The squeegee behind our scrubbing robot swings 20° each way about an upright post. I need the housing for that post's bearings.

Heights are from the floor. The housing is carried by the flat back of a 3 mm stainless 304 plate, which runs from 78 to 184 mm up; the housing may use 110 to 175 mm of that. The bearings are two plastic flange bushes, 16 mm bore, 18 mm outside, 12 mm long under a 1 mm flange, one entering from each end. They must line up well enough for a 15.9 mm post to turn freely.

If the squeegee snags, the robot pulls on it with up to 350 N at floor level. Dirty water and cleaning agent splash it all day. 2,000 a year.

What matters here is the distance between the bushes, because the pull acts at the floor, far below them. A length of 56 mm, standing from 118 to 174 mm up, puts the bush centres 44 mm apart. The pull then gives 350 N × 146 mm / 44 mm + 175 N, about 1,340 N on the lower bush, or 7 MPa over 16 × 12 mm. A plastic bush bears that.

A plain round tube is enough. It is parted off from stainless 304 tube, which welds straight to the plate and does not rust where the coating gets chipped. The outside is 22.2 mm, so the wall is 2.1 mm round the 18 mm bore.

Welding along one side pulls a tube out of true. So the bush seats are reamed in line after welding, and masked when the assembly is coated. The reamer needs metal to cut: the tube is bought with a 3 mm wall and bored to 17.6 mm as it is parted off, which leaves 0.4 mm. The 18 mm bore in the model is the reamed size.

The model, in FreeCAD:

```python
"""Swing tube, with its bore as reamed. z = 0 is its lower end, 118 above the floor."""

import FreeCAD as App
import Part
from FreeCAD import Vector

TUBE_D = 22.225
TUBE_BORE = 18
TUBE_Z = (118, 174)

outside = TUBE_D
bore = TUBE_BORE
height = TUBE_Z[1] - TUBE_Z[0]

tube = Part.makeCylinder(outside / 2, height)
result = tube.cut(Part.makeCylinder(bore / 2, height))

Part.show(result)
```
